- Outer wall of the left wheel module of a robot vacuum cleaner; it carries one end of the swinging wheel arm.
- Datum: arm pivot; X rearward, Y up, Z outboard.
- Housing rim at Z 17, from X −17.8 to 87.7, top at Y 30. Screw bosses (2.2 mm) at (−12.6, 24.8), (74.5, 21.8), (88.6, −3).
- Arm journal: 8 mm diameter, ending at Z 19.4; about 20 N radially, 24° of swing.
- The second boss ends in a 4.6 mm peg with a spring hook round it at Z 6.6. The hook must not slip off. The spring's coils, 7 mm across, reach Z 10.1.
- A 3 mm peg on the arm, at radius 24, swings from 24° above X down to X. It presses a microswitch 5.8 mm thick, with 2 mm holes at (17.75, −7.2) and (24.25, −7.2).
- Chassis boss for a 2.9 mm screw: vertical, top at Y −14, centre X 59, Z 24.
- Ahead of X 18, stay above Y −12.5; behind X 24, above Y −21, where the chassis floor rises.
- 300,000 a year.

Because the arm turns directly in this wall, the cover is a bearing plate as well as a lid. PC-ABS takes the knocks. The hole's lead-in takes 0.3 mm of the plate, and 20 N on the other 8 × 1.7 mm is only 1.5 MPa, so no bush is needed.

The plate is 2 mm thick. Its journal hole is 8.25 mm, for a free swing in dust. A rib 5 mm high runs along the plate above the pivot and stiffens it.

Round the spring's peg a sleeve reaches inward to Z 10.5. It locates the cover on the peg and closes the hook's way out.

A straight slot, 4.5 mm wide, lets the arm's 3 mm peg through to the switch outside. Two 1.9 mm pegs pass the switch's holes and are headed with a hot tool.

A 2.5 mm lug stands out over the chassis boss. Its screw goes in from above, and the stiffening rib stops short of the screwdriver's way. The mould needs one slide, for that hole.

The model, in FreeCAD:

```python
"""Left housing cover."""

import math
import FreeCAD as App
import Part
from FreeCAD import Vector

DRAFT = 0.55
WALL, THIN = 2.5, 1.6
CLEAR = 3.2
SMALL_CLEAR = 2.4
ARM_X, PIVOT_Y, PIVOT_Z, ARM_DROP = 116.5, -38, 38, 24
SPRING_Z = 6.6
SPRING_PEG = (74.5, 21.8)
PEG_D = 4.6
WELL_RIM = 17
WELL_TOP = 19
WELL_SCREWS = [(-12.6, 24.8), SPRING_PEG, (88.6, -3)]
WELL_LUGS, WELL_LUG_Z = [(91, -20), (103.5, 59.5), (140.5, 21)], 24
TRIP_R, TRIP_D, DROP_PRESSED = 24, 3, 1  # the arm's peg presses the drop switch so far as the wheel hangs right out


def polar(radius, angle, about=(0, 0)):
    return Vector(about[0] + radius * math.cos(math.radians(angle)), about[1] + radius * math.sin(math.radians(angle)), 0)


def outline(*corners):
    """A face through corners (x, y) or (x, y, radius), given anticlockwise."""
    points, turns = [Vector(c[0], c[1], 0) for c in corners], []
    for k, (corner, point) in enumerate(zip(corners, points)):
        if len(corner) < 3:
            turns.append([point])
            continue
        back = (points[k - 1] - point).normalize()
        ahead = (points[(k + 1) % len(points)] - point).normalize()
        half = back.getAngle(ahead) / 2
        reach, rise = corner[2] / math.tan(half), corner[2] / math.sin(half) - corner[2]
        turns.append([point + back * reach, point + (back + ahead).normalize() * rise, point + ahead * reach])
    edges = []
    for turn, following in zip(turns, turns[1:] + turns[:1]):
        if len(turn) > 1:
            edges.append(Part.Arc(*turn).toShape())
        edges.append(Part.LineSegment(turn[-1], following[0]).toShape())
    return Part.Face(Part.Wire(edges))


def around(middle, size):
    return middle - size / 2, middle + size / 2


def slot(a, b, radius, start, end):
    """The band round two circles, from one height to another."""
    across = math.degrees(math.atan2(b.y - a.y, b.x - a.x)) - 90
    a0, a1, a2 = (polar(radius, across + turn, a) for turn in (-180, -90, 0))
    b0, b1, b2 = (polar(radius, across + turn, b) for turn in (0, 90, 180))
    wire = Part.Wire([
        Part.Arc(a0, a1, a2).toShape(),
        Part.LineSegment(a2, b0).toShape(),
        Part.Arc(b0, b1, b2).toShape(),
        Part.LineSegment(b2, a0).toShape(),
    ])
    face = Part.Face(wire)
    face.translate(Vector(0, 0, start))
    return face.extrude(Vector(0, 0, end - start))


def Block(x, y, z):
    """A block whose walls lean in on the way up by the draft."""
    lean = (z[1] - z[0]) * math.tan(math.radians(DRAFT))
    wedge = Part.makeWedge(x[0], z[0], -y[1], -y[1] + lean, x[0] + lean,
                           x[1], z[1], -y[0], -y[0] - lean, x[1] - lean)
    return wedge.rotated(Vector(0, 0, 0), Vector(1, 0, 0), 90)


def Post(d, start, end, at=(0, 0)):
    return Part.makeCylinder(d / 2, end - start, Vector(at[0], at[1], start))


def Stake(d, root, end, staked, at):
    """A peg, with the head that a hot tool forms on it or as it leaves the mould."""
    head_d, head = 1.6 * d, 0.6
    if staked:
        return Post(d, root, end, at).fuse(Post(head_d, end, end + head, at))
    return Post(d, root, end + head * (head_d / d) ** 2, at)


def Seat(d, mouth, floor, lead=0.4):
    """A plain hole with a lead-in."""
    return [Part.makeCone(d / 2 + lead, d / 2, lead, Vector(0, 0, mouth)), Post(d, mouth + lead, floor)]


SWITCH_HOLES = [(-3.25, -5), (3.25, -5)]
PLUNGER_AT = (-3, 1.7)
DROP_SWITCH_Z = WELL_TOP + 2.9
DROP_SWITCH = (TRIP_R + PLUNGER_AT[0], DROP_PRESSED - PLUNGER_AT[1] - TRIP_D / 2)  # it lies upside down, turned about Y


def well_lug(k):
    """A mounting hole of the wheel module, as (X, Z) from the arm's pivot; the last is in this cover's lug."""
    return WELL_LUGS[k][1] - PIVOT_Y, WELL_LUGS[k][0] - ARM_X


LUG_Y = (WELL_LUG_Z - PIVOT_Z, WELL_LUG_Z - PIVOT_Z + WALL)
staked = True

top, (lug_x, lug_z) = WELL_TOP, well_lug(2)
inset = 0.4

plan = outline(
    (inset - 17.8, -12.4), (18, -12.4), (24, -20.5), (87.7 - inset, -20.5),  # clear of the floor
    (87.7 - inset, -7, 20 - inset), (81.6 - 0.85 * inset, 30 - inset, 7 - inset), (inset - 17.8, 30 - inset, 8 - inset))
plan.translate(Vector(0, 0, WELL_RIM))
plate = plan.extrude(Vector(0, 0, top - WELL_RIM))

added = [Post(6, WELL_RIM, top, at) for at in WELL_SCREWS]
added.append(Block(around(lug_x, 9), (LUG_Y[0] - 0.03, LUG_Y[1] + 0.03), (top, lug_z + 4.5)))
added.append(Block((-9, lug_x - 5), around(15.5, THIN), (top, top + 5)))  # stiffening rib; it ends short of the screwdriver's way

# a sleeve locates the cover and keeps the spring's hook down
sleeve_end = SPRING_Z + 3.9
sleeve_r, sleeve_h = (PEG_D + 3) / 2, WELL_RIM - sleeve_end
added.append(Part.makeCone(sleeve_r - sleeve_h * math.tan(math.radians(DRAFT)), sleeve_r, sleeve_h,
                           Vector(*SPRING_PEG, sleeve_end)))

for x, y in SWITCH_HOLES:
    added.append(Stake(1.9, top, DROP_SWITCH_Z + 2.9, staked, (DROP_SWITCH[0] - x, DROP_SWITCH[1] + y)))

cover = plate.multiFuse(added).removeSplitter()

holes = [
    Part.makeCylinder(CLEAR / 2, WALL + 2, Vector(lug_x, LUG_Y[0] - 1, lug_z), Vector(0, 1, 0)),
    Part.makeCone(PEG_D / 2 + 0.5, PEG_D / 2 + 0.1, 0.4, Vector(*SPRING_PEG, sleeve_end)),
    Part.makeCone(PEG_D / 2 + 0.1, PEG_D / 2, sleeve_h - 0.4, Vector(*SPRING_PEG, sleeve_end + 0.4)),
]
holes += Seat(8.25, WELL_RIM, top + 1, 0.3)
holes += [Post(SMALL_CLEAR, WELL_RIM - 1, top + 1, at) for at in WELL_SCREWS]
holes.append(slot(polar(TRIP_R + 0.25, 0), polar(TRIP_R + 0.25, ARM_DROP), TRIP_D / 2 + 0.75, WELL_RIM - 1, top + 1))  # way of the arm's peg
for hole in holes:
    cover = cover.cut(hole)

result = cover.removeSplitter()
Part.show(result)
```
